The rod carries a wafer paddle through a welded bellows into high vacuum. Distances run down from the face on which the paddle's clamp rests. Above that face the clamp has an 8 mm socket, 6 mm deep, and a vented M5 screw that enters by 8.5 mm. Over the 20 mm travel a dry PEEK bush, bore 12.04 mm, touches the rod between 3 and 38 mm. The fixed sleeve that holds the bush has four 3 mm cross holes, 90° apart, whose centres pass between 32 and 52 mm. The bellows' fixed ring, bore 9 mm, comes as near as 65.5 mm; its moving ring, bore 7 mm and 3.5 mm long, is welded on at 110 mm. A carrier with a 7 mm socket, 6 mm deep, starts at 118.5 mm and pulls the rod's end onto its floor with an M4 screw that enters by 6 mm. Service load is 60 N, up to 150 mm off the axis; a jam gives 670 N on the axis. The clamp's screw must be tightened without twisting the bellows. We need 150 a year.

Welding to the bellows calls for 304. The rod is turned, its journal and upper pilot are ground in one holding, and it is passivated before the weld.

The journal is 11.96 mm across and 60 mm long, which covers the bush's whole track and ends 5.5 mm short of the bellows' ring. Below it the rod drops to 8 mm, 0.5 mm clear of the bellows all round. If the full 9 N m reached this section, the stress would be 9,000 / 50.3 = 179 MPa, below the yield of about 205 MPa.

A 6.96 mm seat takes the bellows' moving ring against a shoulder and then the carrier. The upper pilot is 7.98 mm. Both ends are tapped, M5 and M4.

A 2.5 mm cross hole sits 44.5 mm down, below the bush's track. A bar through it and the sleeve's holes, which meet it 12.5 mm above the lowest position, holds the rod while the clamp's screw is tightened.

CAD program (CadQuery, mm):

```python
"""Lift rod.

z = 0 is the end of the upper pilot, and z runs down toward the carrier; the face on which the clamp rests is at z = 5.5.
"""

import cadquery as cq

PITCH = {2: 0.4, 2.5: 0.45, 3: 0.5, 4: 0.7, 5: 0.8, 6: 1.0}
TAP_DRILL = {2: 1.6, 2.5: 2.05, 3: 2.5, 4: 3.3, 5: 4.2, 6: 5.0}
RUN_OUT = 3  # pitches of drilled hole below a blind thread
PLAY = 0.04  # off the journal and the lower seat; the upper pilot takes half
EDGE = 0.3
LEAD_IN = 0.5
FLANGE_T = 15
BOSS_H = 7
FLANGE_RECESS = 3
SLEEVE_NOSE = 36
FOOT_H = 9.5
SHANK_D = 12  # the journal's nominal size, before PLAY comes off
COLLAR_L, COLLAR_GAP = 12, 4
CLAMP_SCREW = 5
CLAMP_SCREW_THREAD = 10
ROD_D, ROD_SEAT_D, ROD_SEAT_L = 8, 7, 8.5
ROD_NOSE_L, JOURNAL_L = 5.5, 60  # pilot and journal are ground; no hole or joint enters the vacuum bush
ROD_PILOT_L = 6
ROD_SCREW = 4
ROD_SCREW_THREAD = 7.5
TOMMY_D, TOMMY_AT = 2.5, 50  # the rod is welded with this hole in line with two of the sleeve's: a bar through them keeps tightening torque off the bellows
BELLOWS_L = 37
FRONT_RING_L = 4.5
X_SLEEVE = -BOSS_H - FOOT_H - SLEEVE_NOSE
X_COLLAR = X_SLEEVE - COLLAR_GAP - COLLAR_L
X_ROD = X_COLLAR + COLLAR_L - ROD_NOSE_L
X_SMALL = FLANGE_T - FLANGE_RECESS
X_BELLOWS = X_SMALL + FRONT_RING_L
X_REAR_RING = X_BELLOWS + BELLOWS_L
X_CARRIER = X_REAR_RING + ROD_SEAT_L
ROD_L = X_CARRIER + ROD_PILOT_L - X_ROD


def tapped(places, size, depth):
    """A blind tapped hole at each current place."""
    return places.cboreHole(TAP_DRILL[size], size, depth, depth + RUN_OUT * PITCH[size])


ROD_SHOULDER = X_REAR_RING - X_ROD
JOURNAL_END = ROD_NOSE_L + JOURNAL_L

rod = (
    cq.Workplane("XY", origin=(0, 0, ROD_NOSE_L))
    .circle((SHANK_D - PLAY) / 2)
    .extrude(JOURNAL_L)
    .faces("<Z")
    .chamfer(EDGE)
    .faces(">Z")
    .chamfer(LEAD_IN)
    .faces("<Z")
    .workplane()
    .circle((ROD_D - PLAY / 2) / 2)
    .extrude(ROD_NOSE_L)
    .faces("<Z")
    .chamfer(EDGE)
    .faces(">Z")
    .workplane()
    .circle(ROD_D / 2)
    .extrude(ROD_SHOULDER - JOURNAL_END)
    .faces(">Z")
    .workplane()
    .circle((ROD_SEAT_D - PLAY) / 2)
    .extrude(ROD_L - ROD_SHOULDER)
    .faces(">Z")
    .chamfer(EDGE)
)
rod = tapped(rod.faces("<Z").workplane(), CLAMP_SCREW, CLAMP_SCREW_THREAD)
rod = tapped(rod.faces(">Z").workplane(), ROD_SCREW, ROD_SCREW_THREAD)
rod = rod.cut(
    cq.Workplane("YZ", origin=(0, 0, TOMMY_AT))
    .circle(TOMMY_D / 2)
    .extrude(SHANK_D / 2, both=True)
)

result = rod
```
